Five small lights on the front board of a DIN-rail energy meter have to be seen at its closed front, and the part that brings their light there also keeps a touch spring upright; 100,000 are needed a year, for -20 to +50 °C. Measured from the meter's centre on the board's front face, the lights sit at (6.7, 15.6), (8.9, 15.6), (6.7, 12.5), (8.9, 12.5) and (11.6, -2.3) mm and need the first 1.2 mm of height, while the spring, 7 mm across, stands at (11.6, 4) and must touch both board and cover. The cover goes on afterwards, with its inner face at 15.1 mm, openings of 4.1 x 1.5 mm over each pair and 1.9 x 1.5 mm over the single light, and a film at 16.35 mm with a 1.5 x 1.1 mm window per light; the 1.6 mm board has free 1.5 mm holes at (14.5, 14) and (5.5, -2.3).

One clear moulding replaces five loose pipes and a spring holder. Polycarbonate carries the light and is tough enough for press-fit pegs.

A 1.3 mm web joins everything 0.2 mm behind the cover. Some light can stray through it between neighbouring pipes, which is to be tested. Below it the pipes are round and taper from 1.4 to about 1.2 mm, so that they leave the mould; they end 1.2 mm above the board. Above it each tip has the 1.5 x 1.1 mm shape of its film window. The tips clear the cover's openings by 0.2 mm all round and stop 0.2 mm short of the film.

Two legs set the height. Their six-sided pegs measure 1.7 mm across corners in 1.5 mm holes, so only the corners crush. The pegs stand 18.6 mm apart on a diagonal, which also stops the guide from turning.

The spring's sleeve has a 7.4 mm bore that runs right through the web. The spring can therefore be dropped in from the front and still reach the cover.

The model, in CadQuery:

```python
"""Light guide. Five pipes, two legs and a sleeve for the touch spring on a web that lies behind the cover's front"""

import cadquery as cq

DEPTH = 58
WALL = 1.5
DRAFT = 0.5
PLAY = 0.2
RIB = 1.1
OVERLAY_T = 0.25
LIGHT_ROWS, LIGHT_PITCH = [(7.8, 15.6), (7.8, 12.5)], 2.2
RADIO_LIGHT = (11.6, -2.3)
LIGHTS = [(x + side * LIGHT_PITCH / 2, y) for x, y in LIGHT_ROWS for side in (-1, 1)] + [RADIO_LIGHT]
LIGHT_W, LIGHT_H, LIGHT_R = 1.5, 1.1, 0.2
GUIDE_PEGS, GUIDE_PEG_D = [(14.5, 14), (5.5, -2.3)], 1.5
TOUCH_AT = (11.6, 4)
TOUCH_D = 7
TOUCH_SLEEVE = 5
BOARD_T = 1.6
BOARD_GAP = 13.6  # clear height between one of the meter's three boards and the next
POWER_Z = 9.4
METER_Z = POWER_Z + BOARD_T + BOARD_GAP
FRONT_Z = METER_Z + BOARD_T + BOARD_GAP
FRONT_TOP = FRONT_Z + BOARD_T
FRONT_ROOM = DEPTH - WALL - FRONT_TOP
CRUSH = 0.2  # six-sided pegs are so much larger across their corners than their round holes

WEB_Z = FRONT_ROOM - WALL

plate = (
    cq.Workplane("XY", origin=(0, 0, WEB_Z))
    .moveTo(3.8, -4)
    .rect(17 - 3.8, 17.2 + 4, centered=False)
    .extrude(WALL - PLAY)
    .edges("|Z")
    .fillet(1.5)
)
sleeve = (
    cq.Workplane("XY", origin=(0, 0, WEB_Z))
    .moveTo(*TOUCH_AT)
    .circle(TOUCH_D / 2 + PLAY + RIB)
    .extrude(-TOUCH_SLEEVE, taper=DRAFT)
)
bore = (
    cq.Workplane("XY", origin=(0, 0, WEB_Z - TOUCH_SLEEVE))
    .moveTo(*TOUCH_AT)
    .circle(TOUCH_D / 2 + PLAY)
    .extrude(TOUCH_SLEEVE + WALL, taper=-DRAFT)
)
windows = (
    cq.Workplane("XY", origin=(0, 0, WEB_Z + WALL - PLAY))
    .pushPoints(LIGHTS)
    .rect(LIGHT_W, LIGHT_H)
    .extrude(WALL - OVERLAY_T)
    .edges("|Z")
    .fillet(LIGHT_R)
)
pipes = (
    cq.Workplane("XY", origin=(0, 0, WEB_Z))
    .pushPoints(LIGHTS)
    .circle(0.7)
    .extrude(WALL + 1.2 - FRONT_ROOM, taper=DRAFT)
)
legs = (
    cq.Workplane("XY", origin=(0, 0, WEB_Z))
    .pushPoints(GUIDE_PEGS)
    .circle(1.25)
    .extrude(WALL - FRONT_ROOM, taper=DRAFT)
)
pegs = (
    cq.Workplane("XY")
    .pushPoints(GUIDE_PEGS)
    .polygon(6, GUIDE_PEG_D + CRUSH)
    .extrude(-BOARD_T)
)

result = plate.union(sleeve).cut(bore).union(windows).union(pipes).union(legs).union(pegs)
```
